- Keeps dust out between a motor's rear face and the connection box that stands 0.7 mm off it. 3,000 a year, in a dusty workshop.
- Positions in mm from the shaft axis, seen from the rear.
- Rear face: about 70 mm square, corners cut by 16 mm, with a hollow 1.6 mm deep and 14 mm long in the left edge, centred 11 mm below the axis.
- A resolver 49 mm across stands out through the middle. Its lead guard, 5 mm wide, juts 1.5 mm from its side at (-22.0, 13.8), starting 9 mm above the face.
- Box screws, M4: (30.5, 17), (-30.5, 17), (30.5, -17).
- A lead grommet 10 mm across at (-26.8, -15.5) and an earth ring terminal 7.6 mm across at (-20.7, -23.0), with its 3 mm barrel at (-15.5, -24.0), stand above the face. Their wires run inward.
- Sunk screws that must stay reachable: four M4 with a 3 mm key at (±17, ±30.5), and two M3 with a 2.5 mm key at (-20.7, 20.7) and (20.7, -20.7).

A soft sheet that fills a 0.7 mm gap can be 1 mm thick, squeezed by about a third. I cut it from self-adhesive foam with a steel-rule die, which is cheap and makes every hole in one stroke.

The bore is 50 mm, 0.5 mm clear of the resolver all round. The lead guard reaches about 1 mm past the bore's edge, so the foam has to be eased over it on the way down. The grommet and the earth terminal get openings with 0.2 mm or more of clearance that run into the bore, so the gasket drops over them with the wires already in place. Only beside the terminal's 3 mm neck, between ring and barrel, is the clearance under 0.1 mm, and there the soft foam may touch.

All the other holes are 3.2 mm. Over the sunk screws a 3 mm key, 3.5 mm across its corners, pushes through as the foam gives, and most of each pocket stays covered. At the box screws the foam has to stretch over the M4 thread and closes round it. The narrowest strip left between two openings is 2.7 mm, enough to handle the gasket without tearing it. The outline runs straight past the hollow in the left edge and overhangs it by up to 1.5 mm, which leaves 2.1 mm of face to seal on between the hollow and the grommet's opening.

CAD program (FreeCAD, mm):

```python
"""Rear gasket."""

import math
import FreeCAD as App
import Part
from FreeCAD import Vector

BODY = 70
CORNER_CUT = 16
CORNER_EDGE = 1.5
GASKET_T = 1  # free; the arm's connection box squeezes it by a third
TIE_FAR = 30.5
TIE_NEAR = 17
QUARTERS = [(1, 1), (-1, 1), (-1, -1), (1, -1)]
FRONT_TIES = [(a * TIE_FAR, b * TIE_NEAR) for a, b in QUARTERS]
REAR_TIES = [(y, x) for x, y in FRONT_TIES]
BOX_HOLES = [(x, y) for x, y in FRONT_TIES if max(x, y) > 0]
CLAMP_R = 29.3
CLAMP_ANGLES = (135, 315)
LEAD_R = 31
LEAD_ANGLE = 210
BUSH_FLANGE_D = 10
EARTH_ANGLE, EARTH_TURN, EARTH_RING = 228, 350, 7.6
EARTH_REACH = 5.3
EARTH_BARREL = 3
GASKET_BORE, GASKET_KEY_HOLE, GASKET_BOX_HOLE, GASKET_CLEAR = 50, 3.2, 3.2, 0.2

UP = Vector(0, 0, GASKET_T)


def polar(radius, angle):
    return (radius * math.cos(math.radians(angle)), radius * math.sin(math.radians(angle)))


def octagon(grow=0.0):
    h = BODY / 2 + grow
    c = h - (CORNER_CUT + grow * (2 - math.sqrt(2)))
    corners = [(h, -c), (h, c), (c, h), (-c, h), (-h, c), (-h, -c), (-c, -h), (c, -h)]
    points = [Vector(x, y, 0) for x, y in corners]
    plate = Part.Face(Part.makePolygon(points + points[:1])).extrude(UP)
    uprights = [e for e in plate.Edges if e.BoundBox.ZLength > GASKET_T / 2]
    return plate.makeFillet(CORNER_EDGE + grow, uprights)


def slot(end, d):
    """Slot of width d from the axis to end."""
    along = Vector(end).normalize() * (d / 2)
    side = Vector(-along.y, along.x, 0)
    start = Vector(0, 0, 0)
    wire = Part.Wire([
        Part.LineSegment(start - side, end - side).toShape(),
        Part.Arc(end - side, end + along, end + side).toShape(),
        Part.LineSegment(end + side, start + side).toShape(),
        Part.Arc(start + side, start - along, start - side).toShape(),
    ])
    return Part.Face(wire).extrude(UP)


LEAD, EARTH_SCREW = Vector(*polar(LEAD_R, LEAD_ANGLE), 0), Vector(*polar(LEAD_R, EARTH_ANGLE), 0)
CLAMPS = [polar(CLAMP_R, a) for a in CLAMP_ANGLES]

barrel = EARTH_SCREW + Vector(*polar(EARTH_REACH, EARTH_TURN), 0)

# the bore's seam is turned into the lead's slot
bore = Part.makeCylinder(GASKET_BORE / 2, GASKET_T)
cutters = [bore.rotated(Vector(0, 0, 0), Vector(0, 0, 1), LEAD_ANGLE)]
for centre, d in ((LEAD, BUSH_FLANGE_D), (EARTH_SCREW, EARTH_RING), (barrel, EARTH_BARREL + 1)):
    cutters.append(slot(centre, d + 2 * GASKET_CLEAR))
origin = Vector(0, 0, 0)
cutters.append(Part.Face(Part.makePolygon([origin, LEAD, EARTH_SCREW, origin])).extrude(UP))
for x, y in REAR_TIES + CLAMPS:
    cutters.append(Part.makeCylinder(GASKET_KEY_HOLE / 2, GASKET_T, Vector(x, y, 0)))
for x, y in BOX_HOLES:
    cutters.append(Part.makeCylinder(GASKET_BOX_HOLE / 2, GASKET_T, Vector(x, y, 0)))

gasket = octagon(GASKET_CLEAR)
for cutter in cutters:
    gasket = gasket.cut(cutter)

result = gasket.removeSplitter()
Part.show(result)
```
